Design the housing that holds the vertical spindle of a vial carousel.

- Datum: spindle axis, top face of the steel plate that carries the housing.
- Plate: 3 mm thick, bore 32.2; four 4.5 mm holes on a 44 mm circle, screws from below.
- Bearings: two sealed 6000 (10 x 26 x 8, inner ring 15.1 across). Their lower faces lie at z -1 and z 24, with a 17 mm spacer between the outer rings.
- Room: a turning hub starts at z 40, a belt pulley lies below z -8, and the spindle's circlip turns at z -2 to -1. The belt's motor stands on the plate and comes within 27.7 mm of the axis when it is slid in to slacken the belt.
- Load: 25 N of rack, plus 0.7 N m of tilt when it is half filled; 25 N of belt pull at z -19.5 at the drive's peak, before pretension; 45°/s.
- Dry, indoors. 100 a year.

Tilt is shared by two bearings 25 mm apart, about 28 N each. The belt pulls 22.5 mm below the lower one's middle and adds 48 N there, 76 N in all before pretension. A 6000 bears nearly 2 kN at rest, so strength settles nothing here. Alignment does: both bearings sit in one straight 26 mm bore, turned in a single chucking together with the circlip groove. Aluminium 6061 turns quickly and is ample.

At the bottom, a 2 mm lip with a 22 mm bore carries the lower outer ring and clears the inner ring and the spindle's circlip. A circlip at z 32 closes the stack of bearing, spacer and bearing from above. The wall is 4 mm, and 3.4 mm behind the groove.

A 32 mm pilot, 3 mm long, centres the housing in the plate and ends flush with its underside. The flange is 54 mm across and 7 mm thick, tapped through with four M4 threads, so the screws come from below and nothing stands above the flange. Its rim clears the slid-in motor by 0.7 mm, so it can't grow. A 0.8 mm chamfer leads the bearings in.

The model, in CadQuery:

```python
"""Spindle housing."""

import cadquery as cq

PLATE = 3  # thickness of the steel plate, called the bridge below
BRIDGE_Z = 55
HOUSING_RING = (22, 4, 45)
SPINDLE_BEARING = (10, 26, 8, 15.1)  # 6000: bore, outside, width, inner ring
BEARING_Z, BEARING_SPAN = 54, 25
HOUSING_FLANGE, HOUSING_TOP = 7, 91
COLLAR_Z = BEARING_Z + BEARING_SPAN + SPINDLE_BEARING[2]
SEAT_R, GROOVE_Z = SPINDLE_BEARING[1] / 2, COLLAR_Z - BRIDGE_Z

top = HOUSING_TOP - BRIDGE_Z
seat_z = BEARING_Z - BRIDGE_Z

housing = (
    cq.Workplane("XZ")
    .moveTo(11, -PLATE)
    # spigot and flange
    .lineTo(15.5, -PLATE)
    .lineTo(16, -PLATE + 0.5)
    .lineTo(16, 0)
    .lineTo(26.7, 0)
    .lineTo(27, 0.3)
    .lineTo(27, HOUSING_FLANGE - 0.5)
    .lineTo(26.5, HOUSING_FLANGE)
    .lineTo(18, HOUSING_FLANGE)
    .tangentArcPoint((17, HOUSING_FLANGE + 1), relative=False)
    # barrel
    .lineTo(17, top - 0.5)
    .lineTo(16.5, top)
    .lineTo(SEAT_R + 0.8, top)
    .lineTo(SEAT_R, top - 0.8)
    # groove and bearing seat
    .lineTo(SEAT_R, GROOVE_Z + 1.3)
    .lineTo(13.6, GROOVE_Z + 1.3)
    .lineTo(13.6, GROOVE_Z)
    .lineTo(SEAT_R, GROOVE_Z)
    .lineTo(SEAT_R, seat_z)
    .lineTo(11, seat_z)
    .close()
    .revolve(360, (0, 0, 0), (0, 1, 0))
)

radius, count, first = HOUSING_RING
holes = (
    cq.Workplane("XY")
    .polarArray(radius, first, 360, count)
    .circle(4 / 2)
    .extrude(HOUSING_FLANGE)
)

result = housing.cut(holes)
```
